Eight suspension links hold the rover's two axles. A link is an M3 threaded rod with a nylon ball end screwed on at each end, 125 mm from ball to ball. The ball ends' shanks are 6 mm in diameter, and their faces stand 93 mm apart. Two things are wrong with the bare rod: it bends too easily when the link is pushed, and nothing stops the ball ends from turning and changing the length. Design the part that cures both. The link sees 130 N of push or pull in hard driving, and more when a wheel hits a kerb. At full lock a tyre passes close by, so stay within 7 mm diameter. Dust and grit, no water. 24 a year.

A tube over the rod, clamped between the two ball ends, does both jobs. It takes the push, and its end faces lock the ball ends once they are screwed up against it.

The bare rod, with a core of about 2.4 mm, buckles at some 207 N over 125 mm. That is little above the 130 N and too little for a kerb. An aluminium tube of 5 mm outside and 3.2 mm inside buckles at about 1,100 N, and stays well within the 7 mm.

The bore leaves 0.2 mm over the M3 thread. The length is 93 mm, so it sets the ball distance and the fitter needs no gauge. The outside edges are chamfered by 0.3 mm.

It is drawn 6061 tube, 5 mm outside with a 1 mm wall, as stocked. Its 3 mm bore is drilled out to 3.2 mm with a long drill, half from each end, and the tube is faced to length. That costs little and does not rust.

CAD program (CadQuery, mm):

```python
"""Link tube."""

import cadquery as cq

END_L = 16
LINK_L = 125
LINK_D = 5

LINK_TUBE_L, LINK_BORE = LINK_L - 2 * END_L, 3.2


def make_link_tube():
    return (
        cq.Workplane("XY")
        .circle(LINK_D / 2)
        .extrude(LINK_TUBE_L)
        .edges("%CIRCLE")
        .chamfer(0.3)
        .faces(">Z")
        .workplane()
        .hole(LINK_BORE)
    )


result = make_link_tube()
```
